The first pinion of a small servo's gear train sits on the motor shaft. The shaft is 0.8 mm across with a flat 0.3 from its axis; the flat starts at a shoulder, our datum, and runs 1.2 to the shaft's end. The pinion drives a wheel of 44 teeth, module 0.12, 20 degrees, profile shift −0.4, on centres of 3.36. That wheel's teeth lie from 0.5 to 1.0 above the shoulder and are already thinned for backlash. Up to 0.4 the shaft stands in a round hole of 2.5.

It runs at up to 63,000 rpm, reverses constantly, and carries 1.56 mN m at stall. Grease is present. Yearly need: 10,000.

The centres settle the count: 2 × 3.36 / 0.12 − 44 = 12 teeth. So few would be undercut at 20 degrees, so the profile is shifted outward by 0.4, matching the wheel's −0.4. The tip circle is then 1.78, which turns freely in the 2.5 hole.

The D-shaped bore is 0.02 larger than the shaft, for adhesive. The flat carries the torque and the bond keeps the pinion in place. A press fit would strain the ring under the teeth, which is only 0.21 thick.

The pinion is 1.2 long, the full length of the flat. That gives the most bond area and lets the teeth overlap the wheel on both sides, so its height is not critical.

Metal injection moulding forms teeth and D-bore together, and the bore is sized afterwards. 16MnCr5, carbonitrided, gives a hard flank for the speed over a tough core.

CAD program (build123d, mm):

```python
"""Motor pinion."""

import math
from collections import namedtuple
from build123d import *

Stage = namedtuple("Stage", "module pinion wheel shift angle backlash")
STAGES = [Stage(0.12, 12, 44, 0.4, 20, 0.025), Stage(0.12, 12, 50, 0.4, 20, 0.025), Stage(0.16, 14, 41, 0.25, 25, 0.02),
          Stage(0.16, 16, 39, 0.25, 25, 0.015), Stage(0.22, 11, 29, 0.2, 25, 0.015)]
DEDENDUM, ROOT_ROUND = 1.25, 0.3  # in modules
MOTOR_PINION_L = 1.2
MOTOR_SHAFT_D, MOTOR_FLAT, BOND_GAP = 0.8, 0.3, 0.02  # the flat, measured from the axis, drives the pinion, which is bonded on


def polar(radius, angle):
    return radius * math.cos(math.radians(angle)), radius * math.sin(math.radians(angle))


def d_section(d, flat):
    """A round with a flat toward +y, so far from its axis."""
    with BuildSketch() as plan:
        Circle(d / 2)
        with Locations((0, flat)):
            Rectangle(2 * d, d, align=(Align.CENTER, Align.MIN), mode=Mode.SUBTRACT)
    return plan.sketch


def teeth(module, count, shift, angle, thinner=0):
    """An involute spur gear's section, with round roots and a tooth on +x."""
    alpha = math.radians(angle)
    pitch = module * count / 2
    base, root, tip = pitch * math.cos(alpha), pitch - module * (DEDENDUM - shift), pitch + module * (1 + shift)
    foot = root + module * ROOT_ROUND
    thickness = module * (math.pi / 2 + 2 * shift * math.tan(alpha)) - thinner

    def half_angle(radius):
        roll = math.acos(min(1, base / radius))
        return math.degrees(thickness / (2 * pitch) + math.tan(alpha) - alpha - math.tan(roll) + roll)

    radii = (foot, (max(foot, base) + tip) / 2, tip)
    with BuildLine() as tooth:
        rising = ThreePointArc(*[polar(r, -half_angle(r)) for r in radii])
        falling = ThreePointArc(*[polar(r, half_angle(r)) for r in reversed(radii)])
        Line(rising @ 1, falling @ 0)
        ThreePointArc(falling @ 1, polar(root, 180 / count), polar(foot, 360 / count - half_angle(foot)))
    with BuildSketch() as section:
        make_face([edge.rotate(Axis.Z, 360 * k / count) for k in range(count) for edge in tooth.edges()])
    return section.sketch


def pinion_teeth(stage):
    return teeth(stage.module, stage.pinion, stage.shift, stage.angle)


with BuildPart() as pinion:
    extrude(pinion_teeth(STAGES[0]), MOTOR_PINION_L)
    extrude(d_section(MOTOR_SHAFT_D + BOND_GAP, MOTOR_FLAT + BOND_GAP / 2), MOTOR_PINION_L, mode=Mode.SUBTRACT)

result = pinion.part
```
